- One of eight idlers that carry torque outward through a recapper's gear field; 480 a year.
- Datum: the idler's axis, with z 0 on the lower bush's flange; mm.
- Meshes with four wheels at (±9, ±9): 20 teeth, module 0.7, 20°, no shift, z 0.1 to 13.1.
- Runs in two flanged bushes, bore 6.03 and 8 long, with 0.5 bevels at their mouths. The flanges face each other at z 0 and 13.4.
- At the motor's peak each mesh passes up to 540 N: two wheels on one side drive it, and it drives the two opposite.
- 85 rpm in both directions, in grease, inside a closed case.

Each wheel's axis is 9 × √2 = 12.73 away. Sixteen teeth give 12.6, and a profile shift of 0.12 adds 0.08, which takes up most of the slack. Seventeen would need 12.95.

The teeth are 13 wide, which leaves 0.4 of end play. They see 540 / (13 × 0.7 × 0.3) = 200 MPa at the root and reverse in every cycle, so the steel is case hardened after hobbing. Chamfered tooth ends let the gear drop into mesh.

The four tangential forces add up sideways to 2.83 × 540 = 1,530 N. Each 5.98 mm journal carries half, about 18 N/mm² on 7 mm of bush. At the gear's face it bends with 765 × 4 = 3,060 N mm, or 146 MPa. A 0.5 mm fillet there keeps the quench from starting a crack, and it fits inside the bush's bevel. Journals and fillets are ground together.

CAD program (FreeCAD, mm):

```python
"""Idler gear."""

import math
import FreeCAD as App
import Part
from FreeCAD import Vector

IDLER = (0.7, 16, 0.12)
BACKLASH = 0.02
WHEEL_W = 13
TOOTH_LEAD = 0.5
PLAY = 0.04  # comes off a shaft that runs in a reamed hole or a bush
UP = Vector(0, 0, 1)


def polar(radius, degrees):
    return Vector(radius * math.cos(math.radians(degrees)), radius * math.sin(math.radians(degrees)), 0)


def turned(profile):
    """Revolves a profile of (diameter, z) about the z axis."""
    points = [Vector(d / 2, 0, z) for d, z in profile]
    return Part.Face(Part.makePolygon(points + points[:1])).revolve(Vector(0, 0, 0), UP, 360)


GEAR_PIN = 6
GEAR_PIN_L = 8


def tip_d(gear):
    module, teeth, shift = gear
    return module * (teeth + 2 + 2 * shift)


def toothed(blank, gear, start, end):
    """Cuts 20 degree involute teeth into the blank between two heights; a tooth lies on +x."""
    module, teeth, shift = gear
    alpha, pitch = math.radians(20), module * teeth / 2
    base, root, tip = pitch * math.cos(alpha), pitch - module * (1.25 - shift), tip_d(gear) / 2 + 0.02

    def involute(r):
        a = math.acos(min(base / r, 1))
        return math.tan(a) - a

    def half(r):
        return math.degrees((module * (math.pi / 2 + 2 * shift * math.tan(alpha)) - BACKLASH) / (2 * pitch) + involute(pitch) - involute(r))

    radii = [max(base, root), (max(base, root) + tip) / 2, tip]
    rise, fall = [polar(r, half(r)) for r in radii], [polar(r, 360 / teeth - half(r)) for r in radii]
    floor = [polar(root, half(root)), polar(root, 360 / teeth - half(root))] if base > root else []
    outline = Part.Wire([
        Part.Arc(*rise).toShape(),
        *Part.makePolygon([rise[2], polar(tip + module, 180 / teeth), fall[2]]).Edges,
        Part.Arc(*fall).toShape(),
        *Part.makePolygon([fall[0], *floor[::-1], rise[0]]).Edges,
    ])
    gap = Part.Face(outline).extrude(UP * (end - start)).translated(UP * start)
    return blank.cut([gap.rotated(Vector(0, 0, 0), UP, k * 360 / teeth) for k in range(teeth)])


def chamfered(d, z, way, size=0.3):
    """The end of a profile that starts (way 1) or ends (way -1) at z with a chamfer."""
    return [(0, z), (d - 2 * size, z), (d, z + way * size)][::way]


def gear_rim(gear, start, end):
    """The part of a profile that becomes a gear's teeth, chamfered at both ends."""
    return [*chamfered(tip_d(gear), start, 1, TOOTH_LEAD)[1:], *chamfered(tip_d(gear), end, -1, TOOTH_LEAD)[:2]]


GEAR_JOURNAL = GEAR_PIN + 0.02 - PLAY
SHOULDER_R = 0.5
IDLER_BLANK = [*chamfered(GEAR_JOURNAL, -GEAR_PIN_L, 1, 0.5), (GEAR_JOURNAL, 0), *gear_rim(IDLER, 0, WHEEL_W), (GEAR_JOURNAL, WHEEL_W), *chamfered(GEAR_JOURNAL, WHEEL_W + GEAR_PIN_L, -1, 0.5)]


def journal_fillets(part, low, top):
    """Rounds the corners between a gear's two faces and its journals, where the quench would start a crack."""
    edges = [e for e in part.Edges if isinstance(e.Curve, Part.Circle) and abs(2 * e.Curve.Radius - GEAR_JOURNAL) < 0.01 and low - 0.1 < e.Curve.Center.z < top + 0.1]
    return part.makeFillet(SHOULDER_R, edges)


# turned by half a tooth, so that the seam of the rim falls in a gap
part = turned(IDLER_BLANK).rotated(Vector(0, 0, 0), UP, 180 / IDLER[1])
part = journal_fillets(part, 0, WHEEL_W)
part = toothed(part, IDLER, 0, WHEEL_W)

result = part
Part.show(result)
```
